Each end of a lift-off roof on a clear spider enclosure is closed by one of these, 600 a year in all. The roof's skin is a bent acrylic sheet, 3 mm thick, that butts against the inner face. Measured from the middle of the rim, its outside is 100 mm wide, upright to 25 mm, then sloped at 31 degrees toward a ridge at 55 mm, with all three bends rounded to 9 mm outside.

Below, the rim rests on a wall 100 mm wide and 3 mm thick. Corner blocks sit against the inner face up to 4.2 mm above the rim. Warm, damp air has to leave here, but no hole may be wider than 2.5 mm, and the view should stay clear.

A flat plate of 3 mm acrylic follows the skin's outline and is cemented to its end. Its peak has a radius of 6 mm, so it stands 0.5 mm above the skin there and covers it fully.

The vents are 2.2 mm in diameter. That is under the 2.5 mm limit and still more than 0.7 of the thickness, about the least that a laser cuts cleanly. They are cut before the outline, while the sheet still holds the piece.

Two rows, at 16 and 24 mm, clear the corner blocks. The lower has 12 holes at 8.2 mm pitch, the outermost ending 0.8 mm inside the skin. The upper has only 10, because at that height the end holes of a row of 12 would run onto the skin's bend. Together the 22 holes give 84 mm² of outlet.

CAD program (CadQuery, mm):

```python
"""Gable."""

from math import radians, tan
import cadquery as cq

SHEET = 3
WIDTH = 100  # square footprint
VENT_D = 2.2
GABLE_PITCH = 8.2
GABLE_ROWS = ((16, 12), (24, 10))  # height over the rim, holes
EAVES_H, ROOF_PITCH = 25, 31
RIDGE_H = EAVES_H + WIDTH / 2 * tan(radians(ROOF_PITCH))  # before rounding
BEND_R = 2 * SHEET  # inside radius
GABLE_PEAK_R = 6

# The roof's outside section, standing on its rim.
gable = (
    cq.Workplane("XY")
    .polyline([(-WIDTH / 2, 0), (WIDTH / 2, 0), (WIDTH / 2, EAVES_H), (0, RIDGE_H), (-WIDTH / 2, EAVES_H)])
    .close()
    .extrude(SHEET)
    .edges("|Z")
    .filter(lambda e: abs(e.Center().y - EAVES_H) < 0.01)
    .fillet(BEND_R + SHEET)
    .edges("|Z and >Y")
    .fillet(GABLE_PEAK_R)
)

for height, count in GABLE_ROWS:
    gable = (
        gable.faces(">Z")
        .workplane(origin=(0, height, 0))
        .rarray(GABLE_PITCH, 1, count, 1)
        .hole(VENT_D)
    )

result = gable
```
